Something has to link the stage's saddle to the nut of the screw that runs beneath it. Measure from the screw's axis. The saddle's underside is 34 mm above it and has two M3 clearance holes, 7 mm to each side, with screws from above that reach in about 7 mm.

The nut has a 22 mm flange with two M3 threads, 8 mm to each side of the axis, and a 10.2 mm body, 10 mm long behind the flange. On its way the link runs through a 32 mm wide slot in the stage's base. With the lift down it also runs in a groove 28 mm wide, whose floor is 13.5 mm below the axis. The push is 50 N in running and 90 N at most, both ways. 200 a year, indoors.

A plain upright bar does this: 24 mm wide, 45 high and 10 thick, milled from 6061-T6 and anodised. Its width leaves 2 mm a side in the groove, and its foot, 11 mm below the axis, ends level with the nut's flange.

The nut's body sits in a 10.3 mm bore as long as the body, and two screws from the far side pull its flange against the face.

At 90 N the bar bends about the saddle with 90 × 34 = 3.1 N m. Across the two threads at the top some 18 mm of width is left: 3060 / 300 mm³ = 10 MPa. The nut moves less than 0.01 mm by bending.

The top screws are the harder case. With 5 mm from screw to edge, each M3 sees about 300 N, so their threads are 9 mm deep.

The part in FreeCAD (millimetres):

```python
"""Y nut bracket. Hangs from the saddle through the base's slot"""

import FreeCAD as App
import Part
from FreeCAD import Vector

UP = Vector(0, 0, 1)
FRONT = Vector(0, -1, 0)

PITCH = {2.5: 0.45, 3: 0.5, 4: 0.7, 5: 0.8, 6: 1}
CORE = {2.5: 2.05, 3: 2.5, 4: 3.3, 5: 4.2, 6: 5}
CLEAR = {2.5: 2.9, 3: 3.4, 4: 4.5, 5: 5.5, 6: 6.6}
LEAD_IN = 0.5
GUIDE_H = 16
TRAY_Z = 50
Y_SCREW_Z = 32
Y_NUT_T = 10
Y_NUT_BOLTS = [(-8, 0), (8, 0)]
Y_NUT_SCREWS = (-7, 7)
SADDLE_Z = TRAY_Z + GUIDE_H


def holes(points, out, d, depth):
    """Plain holes into the face that looks along out."""
    return [Part.makeCylinder(d / 2, depth, p, -out) for p in points]


def cones(points, out, mouth, d):
    return [Part.makeCone(mouth / 2, d / 2, (mouth - d) / 2, p, -out) for p in points]


def seats(points, out, d, depth):
    """Reamed or bored holes with a lead-in; a reamer's drill runs a little deeper."""
    tools = holes(points, out, d, depth)
    if d < 8:
        tools += holes(points, out, round(d - 0.2, 1), depth + 1)
    return tools + cones(points, out, d + 2 * LEAD_IN, d)


def tapped(points, out, m, depth):
    """Blind threads; the tap drill runs three pitches deeper."""
    return holes(points, out, m, depth) + holes(points, out, CORE[m], depth + 3 * PITCH[m])


top = SADDLE_Z - Y_SCREW_Z
bracket = Part.makeBox(24, Y_NUT_T, top + 11, Vector(-12, -Y_NUT_T / 2, -11))
corners = [e for e in bracket.Edges if e.BoundBox.YLength > Y_NUT_T / 2]
bracket = bracket.makeFillet(1.5, corners)

tools = seats([Vector(0, -Y_NUT_T / 2, 0)], FRONT, 10.3, Y_NUT_T)
tools += holes([Vector(x, -Y_NUT_T / 2, z) for x, z in Y_NUT_BOLTS], FRONT, CLEAR[3], Y_NUT_T)
tools += tapped([Vector(x, 0, top) for x in Y_NUT_SCREWS], UP, 3, 9)
for tool in tools:
    bracket = bracket.cut(tool)

result = bracket.removeSplitter()
Part.show(result)
```
